- Closes the front of a 26.6 mm syringe barrel and takes the needle.
- Datum: the inner face, on which the barrel's gasket (29.2 mm outside, 23 mm inside) seals; distances run forward.
- Held by a sleeve, 29.4 mm bore, whose 27 mm lip lies from 1.4 to 2.6 mm.
- Needle: male Luer lock cone to ISO 80369-7, 6% taper.
- The lock thread is in a separate collar from 3.6 to 13.2 mm, 10.5 mm outside, with an 8.5 mm seat in its first 3.5 mm. It is fixed on for good. The cone must stand at least 2.1 mm past it.
- The plunger's flat 22 mm head stops against the inner face.
- 5 bar at most; drug, alcohol, steam at 134 °C.
- 4,000 per year.

Everything here is round and touches the drug, so the nozzle is turned in one piece from stainless 316.

The cone is 3.96 mm at the tip and 8.5 mm long. It ends 15.6 mm ahead of the inner face, 2.4 mm past the collar. Because the collar comes later, the tool can reach the whole cone. An 8.4 mm seat behind it leaves a 0.05 mm gap all round for silver brazing, and a shoulder sets the collar's depth.

A 29.2 mm flange, 1.4 mm thick, is trapped behind the sleeve's lip. The body goes on through the lip at 26.8 mm, which centres it, and thickens toward the middle, where pressure bends it most.

The bore is 2 mm, leaving almost 1 mm of wall at the tip. A 5 mm funnel leads into it, while the face around stays flat for the gasket and the plunger's stop.

The model, in CadQuery:

```python
"""Nozzle. The inner face lies on z = 0; forward, toward the needle, is -z."""

import cadquery as cq

LIP_BORE = 27
LIP_T = 1.2
FLANGE_D, FLANGE_T, NOZZLE_BORE, FUNNEL_D = 29.2, 1.4, 2, 5
LUER_TIP, LUER_TAPER, LUER_L = 3.96, 0.06, 8.5
LOCK_D = 10.5
SEAT_D, SEAT_L, SEAT_GAP, SEAT_Z = 8.5, 3.5, 0.1, -3.6  # the collar is a brazed-on piece
CONE_Z = SEAT_Z - SEAT_L
TIP_Z = CONE_Z - LUER_L
NOZZLE_OUT = [(LUER_TIP / 2, TIP_Z, 0.2), ((LUER_TIP + LUER_TAPER * LUER_L) / 2, CONE_Z), ((SEAT_D - SEAT_GAP) / 2, CONE_Z, 0.3),
              ((SEAT_D - SEAT_GAP) / 2, SEAT_Z), (LOCK_D / 2 + 0.5, SEAT_Z),
              (LIP_BORE / 2 - 0.1, -FLANGE_T - LIP_T, 0.3), (LIP_BORE / 2 - 0.1, -FLANGE_T), (FLANGE_D / 2, -FLANGE_T), (FLANGE_D / 2, 0)]


def outline(corners):
    points = [c[:2] for c in corners]
    sketch = cq.Sketch().polygon([*points, points[0]])
    for c in corners:
        if len(c) > 2:
            corner = cq.selectors.NearestToPointSelector((c[0], c[1], 0))
            sketch = sketch.reset().vertices(corner).fillet(c[2])
    return sketch.reset()


def turned(profile, bore=0):
    """A profile, closed along its bore and revolved about z."""
    rim = outline([(bore / 2, profile[0][1]), *profile, (bore / 2, profile[-1][1])])
    return cq.Workplane("XZ").placeSketch(rim).revolve(360, (0, 0, 0), (0, 1, 0))


funnel = cq.Workplane(obj=cq.Solid.makeCone(0, FUNNEL_D / 2, FUNNEL_D / 2, pnt=cq.Vector(0, 0, -FUNNEL_D / 2)))

result = turned(NOZZLE_OUT, NOZZLE_BORE).cut(funnel)
```
